Two suction lines rise through the base plate of a floor cleaning robot. Each needs a piece of pipe from the valve above down to the moving tool below. Heights are from the plate's underside.
- The PVC valve has a socket for 32 mm pipe, cemented, from 35 up to a stop at 45 mm.
- A rubber grommet in the 3 mm plate grips from −2 to 5 mm. Its bore is 31.2 mm.
- Soft cuffs for 32 mm pipe push on from below. The longer one needs 16 mm of pipe and must stay 3 mm short of the grommet.
- In one line a tapered spigot, at most 28 mm in diameter, slides up and down inside, as high as 42 mm.
- Up to 15 kPa of suction; dust in one line, dirty water in the other.
- 6,000 a year, the same for both lines.

Everything here fits standard 32 mm pipe, so the part is a length of it, sawn square. PVC cements to the valve and does not mind dirty water.

The wall is 1.8 mm, which leaves a 28.4 mm bore: room for the 28 mm spigot to slide without a step to catch hair. Suction hardly loads it; 0.015 MPa × 16 / 1.8 is 0.13 MPa in the wall.

The length is 66 mm. The upper end stands against the valve's stop at 45 mm. The lower end is at −21 mm, so a 16 mm cuff ends at −5 mm, 3 mm below the grommet. The pipe has no holes or shoulders, so either end can go up.

The model, in FreeCAD:

```python
"""Riser sleeve. z = 0 is its lower end, 21 below the plate's underside; SLEEVE_Z gives its ends from the floor, 165 below that underside."""

import FreeCAD as App
import Part
from FreeCAD import Vector

PIPE_D = 32
PIPE_WALL = 1.8
SLEEVE_Z = (144, 210)


def make_tube(outside, bore, length):
    tube = Part.makeCylinder(outside / 2, length)
    return tube.cut(Part.makeCylinder(bore / 2, length))


ends = SLEEVE_Z

result = make_tube(PIPE_D, PIPE_D - 2 * PIPE_WALL, ends[1] - ends[0])
Part.show(result)
```
